Two of these form the sides of a robot gripper, 81 mm apart, and tie its palm, its link pivots and the nose that holds a drive screw.

Positions from the tool flange (x) and the gripper's centre line (y):
- palm block: M10 threads at (54, ±100);
- pivot pins, tapped M10 in their ends: (150, ±81) and (101, ±151);
- nose block: 8 mm dowels, standing out 8 mm, at (215, 0) and (233, 0).

The mounting plate's face lies at x = 28 and must stay clear. The screw pulls the nose along x with up to 8 kN, shared by both plates. Each pivot loads a plate with up to 4 kN. Nothing may stand out on the outer face. Weight counts against the payload. 2,000 a year.

Aluminium 6061-T6 plate, 20 mm thick, keeps the weight down and is milled and anodised. The six-sided outline runs from x = 31 to 240, just round the pivots, and leaves 3 mm to the mounting plate.

The nose is located by one reamed hole and one slot, 8.02 mm wide, that points at it. Two round holes would need their spacing held to hundredths. Because the slot lies along the pull, the round hole takes all of it: 4,000 N / (8 x 8 mm) = 62 MPa on the aluminium. Both are 9 mm deep, so the outer face stays closed.

Six M10 holes are countersunk, which keeps the heads flush and centres the plate on palm and pins. The outer edge has a 2 mm chamfer. Outline and holes are symmetric about the centre line, so the same plate fits both sides.

The part in build123d (millimetres):

```python
"""Side plate."""

import math
from dataclasses import dataclass, replace
from build123d import *

SHOULDER_OUT, SHOULDER_HIGH = 480, 880
LOWER_ARM, LEAN = 1075, 30
ELBOW_OFFSET, FOREARM, WRIST_TO_FLANGE = 200, 890, 260
CLOSE = 0.02  # by which a slot is wider than its dowel
DOWEL_TRAVEL = 2  # of a dowel in its slot, each way
SQUEEZED = 0.8
PITCH = {3: 0.5, 4: 0.7, 5: 0.8, 6: 1, 8: 1.25, 10: 1.5, 12: 1.75, 16: 2, 20: 2.5, 24: 3}
CORD, CORD_GROOVE = 3, 4  # a sealing cord, and the width of its groove
CLEARANCE = {3: 3.4, 4: 4.5, 5: 5.5, 6: 6.6, 8: 9, 10: 11, 12: 13.5, 16: 17.5, 24: 26}
HEAD = {3: 5.5, 4: 7, 5: 8.5, 6: 10, 8: 13, 10: 16, 12: 18, 16: 24, 24: 36}
WAYS = {"+X": (1, 0, 0), "-X": (-1, 0, 0), "+Y": (0, 1, 0), "-Y": (0, -1, 0), "+Z": (0, 0, 1), "-Z": (0, 0, -1)}
HERE = Location()


def on(way, x=0, y=0, z=0, turn=0):
    """A place whose z points that way; its x is the link's x (y, where the way is along x)."""
    return Plane((x, y, z), x_dir=(0, 1, 0) if way[1] == "X" else (1, 0, 0), z_dir=WAYS[way]).location * Rot(0, 0, turn)


def up(place, height):
    return place * Pos(0, 0, height)


def over(place, height=0):
    """The place at that height, turned to look the other way."""
    return place * Pos(0, 0, height) * Rot(180, 0, 0)


def spots(place, points):
    return [place * Pos(*point) for point in points]


def mirrored(half):
    """The corners of an outline that is symmetric about its first axis."""
    return half + [(p[0], -p[1], *p[2:]) for p in reversed(half) if p[1]]


def stretches(corners):
    """Lines and arcs (start, end, point on the arc, signed radius) round corners (x, y, size): a size over 0 rounds, one under 0 chamfers."""
    turns = []
    for before, corner, after in zip(corners[-1:] + corners, corners, corners[1:] + corners[:1]):
        at, size = complex(*corner[:2]), corner[2] if len(corner) > 2 else 0
        back, ahead = (way / abs(way) for way in (complex(*before[:2]) - at, complex(*after[:2]) - at))
        if size > 0:
            half = math.acos((ahead / back).real) / 2
            reach, middle = size / math.tan(half), at + (back + ahead) / abs(back + ahead) * size * (1 / math.sin(half) - 1)
            turns.append((at + back * reach, at + ahead * reach, middle, math.copysign(size, -(ahead / back).imag)))
        else:
            turns.append((at - back * size, at - ahead * size, None, 0))
    path = [part for turn, then in zip(turns, turns[1:] + turns[:1]) for part in (turn, (turn[1], then[0], None, 0))]
    return [(*[None if p is None else (p.real, p.imag) for p in part[:3]], part[3]) for part in path if abs(part[1] - part[0]) > 1e-6]


def edges_of(path):
    return [Edge.make_three_point_arc(a, middle, b) if radius else Edge.make_line(a, b) for a, b, middle, radius in path]


def figure(corners, place=HERE):
    """The sketch inside those corners."""
    with BuildSketch() as sketch:
        with BuildLine():
            add(edges_of(stretches(corners)))
        make_face()
    face = sketch.face()
    return place * (face if face.normal_at().Z > 0 else -face)


def swept_round(profile):
    return Solid.revolve(Face(Wire.make_polygon([(r, 0, z) for r, z in profile])), 360, Axis.Z)


@dataclass
class Groove:
    """A groove or slot in the face at the place, along a path of lines and arcs. fits: its flanks locate a pin."""
    place: Location
    path: list
    wide: float = CORD_GROOVE
    deep: float = SQUEEZED * CORD
    fits: bool = False

    @property
    def line(self):
        return Wire(edges_of(self.path))

    def tools(self):
        face = Face(self.line.offset_2d(self.wide / 2), [self.line.offset_2d(-self.wide / 2)] if self.line.is_closed else [])
        return [self.place * Solid.extrude(face, (0, 0, -self.deep))]


@dataclass
class Holes:
    """Holes that go down from their places. kind: drill, tap or ream; spot: (diameter, height) of a spot face or counterbore; sink: of a countersink; onward: a passage behind a thread; fine: its pitch, if not coarse."""
    places: list
    d: float
    depth: float
    kind: str = "drill"
    through: bool = False
    spot: tuple = None
    sink: float = 0
    onward: float = 0
    fine: float = 0

    @property
    def pitch(self):
        return self.fine or PITCH[self.d]

    @property
    def core(self):
        return round(self.d - self.pitch + 0.001, 1) if self.kind == "tap" else self.d - 0.2 if self.kind == "ream" else self.d

    @property
    def drilled(self):
        return self.depth + self.onward + (0 if self.through else 2 * self.pitch if self.kind == "tap" else 0.6 if self.kind == "ream" else 0)

    def within(self, place):
        return replace(self, places=[place.inverse() * p for p in self.places])

    def only(self, *numbers):
        return replace(self, places=[self.places[k] for k in numbers])

    def tools(self):
        r, core = self.d / 2, self.core / 2
        top = [(0, self.spot[1]), (self.spot[0] / 2, self.spot[1]), (self.spot[0] / 2, 0), (r, 0)] if self.spot else [(0, 0.5), (r, 0.5)]
        if self.sink:
            top = [(0, 0), (self.sink / 2, 0), (r, r - self.sink / 2)]
        below = [(core, -self.depth), (core, -self.drilled)] if self.drilled > self.depth else []
        tool = swept_round([*top, (r, -self.depth), *below, (0, -self.drilled - (0 if self.through else core / math.tan(math.radians(59))))])
        return [place * tool for place in self.places]


@dataclass
class Screws:
    """A set of socket screws: the places of their heads, their size, and the grip that they pass before their thread."""
    places: list
    d: int
    length: int
    grip: float
    sunk: bool = False

    def clear(self, spot=0, past=0.5):
        return Holes(self.places, CLEARANCE[self.d], self.grip + past, through=True, spot=(HEAD[self.d] + 2, spot) if spot else None, sink=2.24 * self.d * self.sunk)

    def tapped(self, through=0):
        return Holes([up(p, -self.grip) for p in self.places], self.d, through or math.ceil(self.length - self.grip + 2 * PITCH[self.d]), "tap", bool(through))

    @property
    def name(self):
        return f"{'ISO10642' if self.sunk else 'ISO4762'} M{self.d}x{self.length}"


def machine(*features):
    """Cuts faces, seats and holes from the part that is being built."""
    add([tool for feature in features for tool in feature.tools()], mode=Mode.SUBTRACT, clean=False)


LOWER = Pos(-SHOULDER_OUT, 0, SHOULDER_HIGH) * Rot(0, LEAN, 0)
ELBOW = Pos((LOWER * Pos(0, 0, LOWER_ARM)).position)
FORE = ELBOW * Pos(0, 0, ELBOW_OFFSET)
WRIST = FORE * Pos(-FOREARM, 0, 0)
HAND = WRIST * Pos(-WRIST_TO_FLANGE, 0, 0) * Rot(0, 0, 180)  # x toward the finger tips
PALM_HALF = 40.5
PLATE_THICK = 20
PLATE_OUTLINE, PLATE_CHAMFER = mirrored([(240, 120, 12), (102, 204, 22), (31, 105, 12)]), 2
INNER_PIVOT, OUTER_PIVOT, PALM_BOLT = (150, 81), (101, 151), (54, 100)
SIDES = [HAND, HAND * Rot(180, 0, 0)]  # the upper and the lower finger
PLATES = [side * on("-Y", y=-PALM_HALF) for side in SIDES]
NOSE_DOWELS = [p for plate in PLATES for p in spots(plate, [(215, 0), (233, 0)])]
PLATE_SCREWS = Screws([p for plate in PLATES for p in spots(up(plate, PLATE_THICK), mirrored([PALM_BOLT, INNER_PIVOT, OUTER_PIVOT]))], 10, 40, PLATE_THICK, True)


def dowel_holes(places, d=12, flip=False):
    return Holes([over(p) if flip else p for p in places], d, d + 1, "ream")


def dowel_slot(place, towards, d, deep):
    """Points at the dowel or spigot that centres the piece, and only keeps the piece from turning about it"""
    x, y, _ = (place.inverse() * towards).position
    return Groove(place * Rot(0, 0, math.degrees(math.atan2(y, x))), [((-DOWEL_TRAVEL, 0), (DOWEL_TRAVEL, 0), None, 0)], d + CLOSE, deep, True)


def hole_and_slot(dowels, d=12):
    """In the piece that is set down on two dowels."""
    hole = dowel_holes(dowels[:1], d, True)
    return hole, dowel_slot(over(dowels[1]), dowels[0], d, hole.depth)


def inside(link, *features):
    """Features that are placed in the robot, seen from a link's or a piece's own frame."""
    return [f.within(link) if isinstance(f, Holes) else replace(f, place=link.inverse() * f.place) for f in features]


PLATE_HOLES = inside(PLATES[0], PLATE_SCREWS.clear().only(*range(6)))
PLATE_DOWELS = inside(PLATES[0], *hole_and_slot(NOSE_DOWELS[:2], 8))

with BuildPart() as part:
    extrude(figure(PLATE_OUTLINE), PLATE_THICK)
    chamfer(part.edges().group_by(Axis.Z)[-1], PLATE_CHAMFER)
    machine(*PLATE_HOLES, *PLATE_DOWELS)

result = part.part
```
